Tyre for the driven wheel of a small classroom robot. Datum: the wheel's axis and middle plane; mm.
- Rolling diameter: 68.
- Rim: a bed 53.6 in diameter and 21.5 wide, between lips 57.5 in diameter and 1.5 thick.
- The car's deck edge lies 15.5 inward from the middle plane.
- It carries 14 N at most and passes on 0.08 N·m, on smooth floors and printed mats.
- Learners fit it by hand, and it must not creep or come off.
- Quantity: 10,000 a year.

Grip on smooth floors and fitting by hand both ask for soft, stretchy material: natural rubber, compression moulded.

The beads are moulded to 52.4 mm, so they stay stretched by 2% on the bed and hold by their own tension. To pass the lips they stretch by 10%, which hands can do.

The tyre is hollow, with a 2 mm wall under the tread. The hollow is 62.4 mm across and the opening 52.4 mm, so the tyre stretches by 19% as it comes off the mould's core. A rigid plastic could not.

At 26 mm wide it stays 2.5 mm clear of the deck. The crown falls by 0.5 mm toward each shoulder. The tread has 24 pitches of slanted blocks and shoulder blocks, 0.8 mm high. At the full motor torque the tread passes on 0.08 / 0.034 = 2.4 N.

The part in CadQuery (millimetres):

```python
"""Tyre."""

import cadquery as cq

TYRE_D = 68
TYRE_W = 26
TREAD_COUNT, TREAD_H, TYRE_CROWN = 24, 0.8, 0.5
CHEVRON_L, CHEVRON_IN, CHEVRON_OUT, CHEVRON_SKEW = 5, 0.6, 6.2, 3.3
SHOULDER_L, SHOULDER_IN = 6.2, 7.8
LIP_GAP = 0.25  # the seam between rim and sidewall
TYRE_WALL, BEAD_W, BEAD_STRETCH = 2, 2.7, 1.2  # the beads are moulded under size
RIM_W = 24.5
LIP_D = 57.5
LIP_T = 1.5
BEAD_SEAT_D = 53.6
SIDES = (-1, 1)


def pair(x, y):
    """A place on the left and its twin on the right."""
    return [(x, -y), (x, y)]


def tyre_hollow():
    """(r, z) round the inside of the tyre's half at +z, from the bead to the middle."""
    inside, bead = TYRE_D / 2 - TREAD_H - TYRE_WALL, RIM_W / 2 - LIP_T - BEAD_W
    return [((BEAD_SEAT_D - BEAD_STRETCH) / 2, bead), (inside - 1.2, bead), (inside - TYRE_CROWN, bead - 1), (inside, 0)]


def tyre_section(rise):
    """The casing's section, or with rise the skin on which the tops of the blocks lie."""
    crown, half, bead = TYRE_D / 2 - TREAD_H + rise, TYRE_W / 2, RIM_W / 2 - LIP_T
    shoulder, lip = crown - TYRE_CROWN, LIP_D / 2 + LIP_GAP
    wall = [(lip, RIM_W / 2), (lip, bead), (tyre_hollow()[0][0], bead), *tyre_hollow()]
    return (
        cq.Workplane("XZ")
        .moveTo(shoulder - 1.5, -half)
        .radiusArc((shoulder, 1.5 - half), -1.6)
        .threePointArc((crown, 0), (shoulder, half - 1.5))
        .radiusArc((shoulder - 1.5, half), -1.6)
        .polyline(wall + [(r, -z) for r, z in wall[-2::-1]], includeCurrent=True)
        .close()
    )


blocks = cq.Workplane("YZ", origin=(TYRE_D / 2 - TYRE_WALL - TREAD_H / 2, 0, 0))
for side in SIDES:
    corners = [(0, CHEVRON_IN), (CHEVRON_L, CHEVRON_IN), (CHEVRON_L - CHEVRON_SKEW, CHEVRON_OUT), (-CHEVRON_SKEW, CHEVRON_OUT)]
    blocks = blocks.polyline([(y - 1, side * z) for y, z in corners]).close()
blocks = (
    blocks.pushPoints(pair(0, (SHOULDER_IN + TYRE_W / 2) / 2))
    .rect(SHOULDER_L, TYRE_W / 2 - SHOULDER_IN)
    .extrude(2 * TYRE_WALL)
    .intersect(tyre_section(TREAD_H).revolve(360, (0, 0), (0, 1)))
)
tread = (
    cq.Workplane("XY")
    .polarArray(0, 0, 360, TREAD_COUNT)
    .eachpoint(lambda loc: blocks.val().moved(loc))
)
tyre = tyre_section(0).revolve(360, (0, 0), (0, 1)).union(tread)

result = tyre
```
